- A small door that hides a rack screw on the front of a server. A finger opens it, and it must stay shut or open by itself.
- Datum: the hinge's axis at mid-width; y forward, z up (mm).
- Hinge pin: 2 in diameter, running across the pocket in which the door sits.
- Pocket: cheeks 20.55 apart at the pin, ceiling at z 3, floor at z -39.2, front face at y 2.6.
- Stop for the shut door: a face at y 0.6, 6 wide, with its top at z -38.1.
- At each end of the hinge, a rubber ring with 1 mm cord sits on the pin and should be squeezed by about a fifth.
- The rack screw ends at y -4.4, z -19.
- It swings forward and up by at least 90°. With the door shut, 18 mm is free in front of the hinge.
- Indoors, 35 °C, flame class V-0.
- 6,000 a year.

Friction from the two rings holds the door, so it needs no catch. The hinge barrel is 19 mm long, which leaves 0.78 mm for each 1 mm ring, a squeeze of 22%. The door weighs about 2 g, so the rings must hold only 0.02 N × 19 mm = 0.4 N·mm when it stands open.

It is moulded in PC-ABS V0. The plate is 19.8 mm wide and 2 mm thick, flush with the pocket's front. Its lower edge at z -38.8 overlaps the stop by 0.7 mm.

The barrel is 4.8 mm across with a 2.2 mm bore, and turns clear of the ceiling. At about 99° the plate lands on the pocket's upper edge, which ends the swing.

A rib 12 mm long near the lower edge stands out 1.5 mm for the fingertip. The mould parts through the hinge, and a slide at each side forms the bore and a ring's seat.

The part in OpenSCAD (millimetres):

```openscad
// Ear flap. Hides the rack screw; about its hinge.

$fn = 96;

PIN_D = 2;
CAP_W = 24.4;
CAP_L = 22;
CAP_WALL = 1.8;
FLAP_Y = 19.4;
FLAP_Z = 41;
RING_X = CAP_W / 2 - CAP_WALL - 0.9;
SIDES = [-1, 1];

x = CAP_W / 2 - CAP_WALL - 0.5;
r = CAP_L - FLAP_Y;
bottom = CAP_WALL + 0.4 - FLAP_Z;
top = 0.6;

eps = 0.01;

module plate() {
    translate([0, r, 0])
        rotate([90, 0, 0])
            linear_extrude(r - 0.6)
                offset(r = 1)
                    translate([1 - x, bottom + 1])
                        square([2 * x - 2, top - bottom - 2]);
}

// finger rib
module rib() {
    translate([-6, r - eps, 3 - FLAP_Z])
        cube([12, 1.5 + eps, 1.5]);
}

module barrel() {
    rotate([0, 90, 0])
        cylinder(d = 2 * r - 0.4, h = 2 * x, center = true);
}

module pin_hole() {
    rotate([0, 90, 0])
        cylinder(d = PIN_D + 0.2, h = 2 * (x + eps), center = true);
}

// room for the rings that keep it shut or open
module rings() {
    for (s = SIDES)
        translate([s * (RING_X + x + eps) / 2, 0, 0])
            cube([x - RING_X + eps, 6, 6], center = true);
}

difference() {
    union() {
        plate();
        rib();
        barrel();
    }
    pin_hole();
    rings();
}
```
